A stacker's mast is held to a 10 mm bulkhead by two M12 bolts and two 20 mm dowels on each side. The bulkhead is too thin to hold a bolt's thread or to keep a dowel square. Design the piece that backs it up on the far face.

From the truck's middle and the floor, the bolts are at 190 mm, heights 800 and 940. The dowels are at 205, heights 845 and 885. The other side mirrors this. The bolts reach 17.5 mm past the bulkhead's far face. Each dowel carries an estimated 21 kN in shear.

An electrical plate stands 20 mm in front of that face, and the battery's top is at 746. The truck is used indoors. We build 200 trucks with two of these each, so 400 a year.

At 15 mm thick the pad gives an M12 bolt 1.25 diameters of thread and leaves 5 mm to the electrical plate. Even if it took a dowel's whole 21 kN, the pressure would be 21,000 / (20 x 15) = 70 MPa.

The outline is 70 x 190 mm with R8 corners. The dowels lie on its centre line, and the bolts 15 mm to one side, which leaves 14 mm of metal beside each thread. All holes go right through, so the same piece turned over serves the other side.

It is S355, laser-cut and welded to the bulkhead. The program draws the holes at their finished size, so the laser must cut them smaller: 9 mm for the threads and 18 mm for the dowels. After welding, the threads are drilled and tapped in line with the bulkhead's holes. The dowel holes are bored and reamed through mast, bulkhead and pad together, with the mast bolted on, since holes finished beforehand wouldn't meet.

The part in FreeCAD (millimetres):

```python
"""Tie pad. Behind the bulkhead, it gives the mast's bolts their thread and its dowels their depth.

Drawn about its own centre, which lies 205 mm from the truck's middle and 870 mm above the floor; x points outward and y up.
"""

import FreeCAD as App
import Part
from FreeCAD import Vector

TIE_PAD = (70, 190, 15)
TIE_PAD_Z = 870
TIE_BOLT_Y, TIE_BOLT_Z, TIE_DOWEL, TIE_DOWEL_Y, TIE_DOWEL_Z = 190, (800, 940), (20, 60), 205, (845, 885)

w, h, t = TIE_PAD


def holes(d, points):
    return [Part.makeCylinder(d / 2, t, Vector(x, y, 0)) for x, y in points]


pad = Part.makeBox(w, h, t, Vector(-w / 2, -h / 2, 0))
corners = [
    e for e in pad.Edges
    if abs(e.Vertexes[0].Z - e.Vertexes[-1].Z) > t / 2
]
pad = pad.makeFillet(8, corners)

tools = holes(12, [(TIE_BOLT_Y - TIE_DOWEL_Y, z - TIE_PAD_Z) for z in TIE_BOLT_Z])
tools += holes(TIE_DOWEL[0], [(0, z - TIE_PAD_Z) for z in TIE_DOWEL_Z])

result = pad.cut(tools)
Part.show(result)
```
